This plate carries everything on a small classroom robot car. Origin: midway between the driven wheels; x to the rear, y sideways.

- Wheels: 67 mm diameter, inner faces at y = ±53.
- Gearboxes press on the underside at y = ±39. Upright tabs, 12 × 2 mm, pass the plate at x = 20.5, y = ±28.6 and ±49.4. Their 16 mm heads clamp plates 1.3 to 2.7 mm thick.
- Caster: M3 screws at x = 102 and 125, y = ±15.
- Cell holder: M3 screws at x = 69, y = ±23.25.
- Switch: cut-out 13.6 × 9 at x = 28.7, y = 0.
- Slotted discs rise 1 mm into the plate at x = 0, y = ±22.5. Fork sensors reach them from above.
- Leads of 1.3 mm pass through.
- Load: 5 N. Mass: at most 60 g.
- The nose meets walls before the wheels.
- Pupils see through it. The M3 board pattern may change yearly.
- 50,000 a year, indoors.

Visibility and a yearly change of holes point to clear acrylic cut by laser: a new pattern needs no tool. At 2 mm the plate weighs about 47 g; 3 mm would weigh 70 g and not fit under the tab heads.

The plate is 213 mm long. Its waist is 101 mm wide, 2.5 mm clear of each wheel. Ahead of the wheels it widens to a 152 mm bumper with its nose at x = −81.

The inner tabs get closed slots and the outer tabs open notches, with 0.4 mm of play for the cut and the sheet's thickness. Cross-shaped openings admit both disc and sensor. The holder's screws sit in slots, and 4.5 mm holes pass the leads.

With 5 N midway between tabs and caster, the moment is 5 × 81.5 / 4 = 102 N·mm. Across the holder's slots 74.6 mm of width remains, so the stress is about 2 MPa. Knocks are the greater risk, as acrylic is brittle; the bumper and tail corners are rounded.

The part in CadQuery (millimetres):

```python
"""Deck. x and y are the brief's; z = 0 is the underside, 11.5 mm above the wheels' axis."""

import math

import cadquery as cq

SIDES = (-1, 1)
M3_HOLE = 3.2
CASE_W = 18.8
MOUNT_X = 20.5
DECK_L, BUMPER_W, WAIST_W, DECK_T = 213, 152, 101, 2
NOSE_X, SHOULDER_X, TAIL_CORNER_X, DECK_CORNER_R, TIP_R = -81, -45.5, 121, 5, 1
BUMPER_BLEND, BUMPER_SIDE = (-72, 50), (-61.5, 67)
ROUND_X, ROUND_D = -51, 19
LONG_SLOT_X, LONG_SLOT_L, SLOT_W = -68.5, 63, 3
SLANT_SLOT = ((-67.5, 38), (-52, 64))
SPARE_HOLES = ((-77.5, 7), (-69, 48), (-62, 60), (-62, 24.5), (-37, 43), (-23, 24.5), (47.5, 46), (119, 45))
CENTRE_HOLE_PITCH = 15
WIRE_HOLES, WIRE_HOLE_D = ((32, 14), (63, 38)), 4.5
PORT_L, PORT_W, PORT_PITCH = 8, 4, 8.2
FRONT_PORTS, REAR_PORTS = (-45.5, 33.5), (86.5, 40.5)
CROSS_Y, CROSS_L, CROSS_W, CROSS_BAR = 22.5, 20, 14.5, 6
HOLDER_SLOT_Y, HOLDER_SLOT_L = 19, 10
CUT_PLAY = 0.4  # of the tabs in their seats, for the cut and the extruded sheet's thickness, which strays by 0.2
TAB_W = 12
CASTER_X, CASTER_HOLES = 113.5, (23, 30)
HOLDER_X = 69
SWITCH_X, SWITCH_CUTOUT = 28.7, (13.6, 9)
GEARBOX_Y = 39


def mirrored(points):
    return [(x, side * y) for x, y in points for side in SIDES]


def deck_blank():
    waist, (blend_x, blend_y), (side_x, side_y) = WAIST_W / 2, BUMPER_BLEND, BUMPER_SIDE
    tip = BUMPER_W / 2 + TIP_R / 3  # the corner before it is rounded
    return (
        cq.Workplane("XY")
        .moveTo(blend_x, -blend_y)
        .threePointArc((NOSE_X, 0), BUMPER_BLEND)
        .threePointArc((side_x, side_y), (SHOULDER_X, tip))
        .lineTo(SHOULDER_X, waist)
        .lineTo(TAIL_CORNER_X, waist)
        .threePointArc((NOSE_X + DECK_L, 0), (TAIL_CORNER_X, -waist))
        .lineTo(SHOULDER_X, -waist)
        .lineTo(SHOULDER_X, -tip)
        .threePointArc((side_x, -side_y), (blend_x, -blend_y))
        .close()
        .extrude(DECK_T)
        .edges("|Z").edges(">X").fillet(DECK_CORNER_R)
        .edges("|Z").filter(lambda e: abs(e.Center().x - SHOULDER_X) < 0.1).fillet(TIP_R)
        # Notches for the outer tabs
        .pushPoints(mirrored([(MOUNT_X, GEARBOX_Y + CASE_W / 2 + DECK_T)]))
        .rect(TAB_W + CUT_PLAY, 2 * DECK_T + CUT_PLAY)
        .cutBlind(DECK_T)
    )


CASTER_SCREWS = [(s * CASTER_HOLES[0] / 2, t * CASTER_HOLES[1] / 2) for s in SIDES for t in SIDES]

deck = deck_blank()

# Bumper slots and the round opening
deck = deck.pushPoints([(LONG_SLOT_X, 0)]).slot2D(LONG_SLOT_L + SLOT_W, SLOT_W, 90).cutBlind(DECK_T)
(ax, ay), (bx, by) = SLANT_SLOT
slant_l = math.hypot(bx - ax, by - ay)
slant_angle = math.degrees(math.atan2(by - ay, bx - ax))
for s in SIDES:
    deck = (
        deck.pushPoints([((ax + bx) / 2, s * (ay + by) / 2)])
        .slot2D(slant_l + SLOT_W, SLOT_W, s * slant_angle)
        .cutBlind(DECK_T)
    )
deck = deck.pushPoints([(ROUND_X, 0)]).circle(ROUND_D / 2).cutBlind(DECK_T)

# Screw holes and wire holes
screw_holes = mirrored(SPARE_HOLES) + [(CASTER_X + x, y) for x, y in CASTER_SCREWS]
screw_holes += [(i * CENTRE_HOLE_PITCH, 0) for i in (-1, 0, 1)]
deck = (
    deck.pushPoints(screw_holes).circle(M3_HOLE / 2).cutBlind(DECK_T)
    .pushPoints(mirrored(WIRE_HOLES)).circle(WIRE_HOLE_D / 2).cutBlind(DECK_T)
)

# Accessory ports
front_x, front_y = FRONT_PORTS
rear_x, rear_y = REAR_PORTS
deck = (
    deck.pushPoints(mirrored([(front_x, front_y + i * PORT_PITCH) for i in (-1, 0, 1)]))
    .rect(PORT_L, PORT_W)
    .cutBlind(DECK_T)
    .pushPoints(mirrored([(rear_x + i * PORT_PITCH, rear_y) for i in (-1, 0, 1)]))
    .rect(PORT_W, PORT_L)
    .cutBlind(DECK_T)
)

# Crosses for the encoder discs and their fork sensors
for size in ((CROSS_L, CROSS_BAR), (CROSS_BAR, CROSS_W)):
    deck = deck.pushPoints(mirrored([(0, CROSS_Y)])).rect(*size).cutBlind(DECK_T)

# Seats of the inner tabs, the switch and the holder's screws
deck = (
    deck.pushPoints(mirrored([(MOUNT_X, GEARBOX_Y - (CASE_W + DECK_T) / 2)]))
    .rect(TAB_W + CUT_PLAY, DECK_T + CUT_PLAY)
    .cutBlind(DECK_T)
    .pushPoints([(SWITCH_X, 0)])
    .rect(*SWITCH_CUTOUT)
    .cutBlind(DECK_T)
    .pushPoints(mirrored([(HOLDER_X, HOLDER_SLOT_Y)]))
    .slot2D(HOLDER_SLOT_L + M3_HOLE, M3_HOLE, 90)
    .cutBlind(DECK_T)
)

result = deck
```
